A 153 g quadcopter lands on two of these, one under each side, with its camera hanging between them. Owners will break them and must be able to fit a new one with a small screwdriver.

Datum: the aircraft's vertical centre line, and the level of the mounting seats.

- Two flat seats, 9.4 mm wide, run along the arms at 45 degrees to the nose.
- In each seat: a hole 7.4 mm deep, 6.2 mm across at its end and widening by 1 degree a side to 6.5 mm at its mouth, 47.4 mm from the centre line along the arm; and a 1.35 mm screw pilot, 5.2 mm deep, at 38 mm.
- Floor: 74.5 mm below the seats.
- The camera takes up 28 mm to each side of the middle, from 15 mm below the seats down.
- Hard landing: 6 N sideways at floor level on one side.
- Grass, dust, 0 to 40 degrees C.
- 200,000 a year, left and right together.

A leg that bends and springs back outlasts a stiff one, so the skid is moulded in polypropylene. It is one loop: two legs joined by a runner along the floor, which doesn't dig into grass as two separate feet would. The loop is symmetrical front to back, so the same piece serves left and right.

The legs lean outward, to put the runner 43.5 mm from the aircraft's middle, clear of the camera. They taper from 7.2 x 4 mm at the top to 5 x 3 mm at the floor, because the bending moment grows upward. Each leg takes 3 N. About 35 mm up, at 5.6 x 3.2 mm, the stress is 3 x 35 / 9.8 = 11 MPa.

A 1.6 mm flange lies on each seat. A 6 mm peg, 7 mm long, takes the side load, and one screw holds the flange up. The peg's tip is cored, to avoid a thick lump. The mould parts along the middle of the legs, with a slide for flanges and pegs.

CAD program (build123d, mm):

```python
"""Skid. The origin is on the aircraft's vertical centre line, 12.5 mm above the mounting seats; Z points up."""

import math
from build123d import *

ARM_ANGLES = {"front left": -135, "front right": -45, "rear right": 45, "rear left": 135}
DRAFT = 1
LEAN = 0.04  # slope of the legs' sides at the mould's parting
LEAD_IN = 0.3
PAD_AT = 47.4
PAD_W = 9.4
PAD_Z = -12.5
PEG_D, PEG_H, PEG_CORE, SKID_SCREW_AT = 6, 7, (2.6, 4), 38
CLEAR_D = 1.9
SKID_X = PAD_AT / math.sqrt(2)
FLANGE_FROM, FLANGE_T, SKID_BEND = 36.2, 1.6, 5
LEG_ROWS = [
    (-80.5, 43.5, 41, 2.5, 1.5), (-72, 43.2, 41, 2.55, 1.5), (-52, 41.2, 40.5, 2.8, 1.6), (-37, 39.2, 39, 3.2, 1.8),
    (-28, 36.4, 36.4, 3.5, 1.9), (-20, 34.2, 34.2, 3.6, 2), (-13.5, SKID_X, SKID_X, 3.6, 2)]


def slope(degrees):
    return math.tan(math.radians(degrees))


def steps(first, last, count):
    return [first + (last - first) * k / (count - 1) for k in range(count)]


def row_at(rows, x):
    """The row at x, on smooth curves that pass through the given rows and never overshoot them."""
    rates = [[(v - u) / (b[0] - a[0]) for u, v in zip(a, b)] for a, b in zip(rows, rows[1:])]
    slopes = [rates[0], *([2 * p * q / (p + q) if p * q > 0 else 0 for p, q in zip(a, b)] for a, b in zip(rates, rates[1:])), rates[-1]]
    k = sum(row[0] < x for row in rows[1:-1])
    h = rows[k + 1][0] - rows[k][0]
    t = (x - rows[k][0]) / h
    return [(1 + 2 * t) * (1 - t) ** 2 * a + t * (1 - t) ** 2 * h * p + t * t * (3 - 2 * t) * b + t * t * (t - 1) * h * q
            for a, b, p, q in zip(rows[k], rows[k + 1], slopes[k], slopes[k + 1])]


def quarter(half, high, full, foot=0, crease=0):
    """Control points (across, up) of a rounded corner that runs from the side wall to the centre line."""
    near = 0.75 * full * full
    wall = [(half - LEAN * abs(z), z) for z in (foot, foot + (high - foot) * near, foot + (high - foot) * full)]
    top = half - LEAN * abs(high)
    return wall + [(top * k, high - crease * top * k) for k in (full, near, 0)]


def prism(outline, z0, z1, draft=DRAFT):
    """The flat outline raised or sunk from z0 to z1, narrowing by the draft."""
    with BuildPart() as part:
        with BuildSketch(Plane.XY.offset(z0)):
            add(outline)
        extrude(amount=z1 - z0, taper=draft)
    return part.part


def post(d, z0, z1, draft=DRAFT):
    """A round post that is d across at z1 and widens by the draft toward its foot at z0."""
    return turned([(0, z0), (d / 2 + abs(z1 - z0) * slope(draft), z0), (d / 2, z1), (0, z1)])


def turned(profile):
    """The outline (radius, z) revolved about Z."""
    with BuildPart() as part:
        with BuildSketch(Plane.XZ):
            Polygon(*profile, align=None)
        revolve(axis=Axis.Z)
    return part.part


ARMS = {name: Rot(0, 0, angle) for name, angle in ARM_ANGLES.items()}


def leg_section(z):
    _, x, y, half_x, half_y = row_at(LEG_ROWS, z)
    corner = quarter(half_y, half_x, 0.72)
    return Wire([Edge.make_bezier(*[Vector(x + sx * dx, y + sy * dy, z) for dy, dx in corner[:: sx * sy]])
        for sx, sy in ((1, 1), (1, -1), (-1, -1), (-1, 1))])


def slot(length, width, z0, z1, draft=0):
    with BuildSketch() as outline:
        SlotOverall(length, width)
    return prism(outline.sketch, z0, z1, draft)


def flange_underside():
    """All that lies above the underside of a skid's flanges, which falls toward the parting for draft."""
    ridge = PAD_Z - FLANGE_T
    with BuildPart() as above:
        with BuildSketch(Plane.XZ):
            Polygon((SKID_X, ridge), (SKID_X + 30, ridge + 30 * slope(DRAFT)), (SKID_X + 30, 10), (SKID_X - 30, 10),
                (SKID_X - 30, ridge + 30 * slope(DRAFT)), align=None)
        extrude(amount=70, both=True)
    return above.part


foot_z, _, foot_y = LEG_ROWS[0][:3]
with BuildPart() as flange:
    with Locations(((FLANGE_FROM + PAD_AT) / 2, 0)):
        add(slot(PAD_AT - FLANGE_FROM + PAD_W, PAD_W, PAD_Z - FLANGE_T - 1, PAD_Z, DRAFT))
    with Locations((PAD_AT, 0)):
        add(post(PEG_D, PAD_Z, PAD_Z + PEG_H))
    chamfer(flange.edges().group_by(Axis.Z)[-1], LEAD_IN)
    with Locations((PAD_AT, 0, PAD_Z + PEG_H)):
        add(post(PEG_CORE[0], 0, -PEG_CORE[1], 2 * DRAFT), mode=Mode.SUBTRACT)
    with Locations((SKID_SCREW_AT, 0, PAD_Z)):
        Hole(CLEAR_D / 2)
with BuildPart() as skid:
    add(Solid.make_loft([leg_section(z) for z in steps(foot_z, LEG_ROWS[-1][0], 16)]))
    heel = Solid.revolve(Face(leg_section(foot_z)), 90, Axis((0, foot_y - SKID_BEND, foot_z), (-1, 0, 0)))
    add(heel)
    extrude(heel.faces().filter_by(Plane.XZ)[0], amount=foot_y - SKID_BEND, dir=(0, -1, 0))
    add((ARMS["rear right"] * flange.part) & flange_underside())
    mirror(about=Plane.XZ)

result = skid.part
```
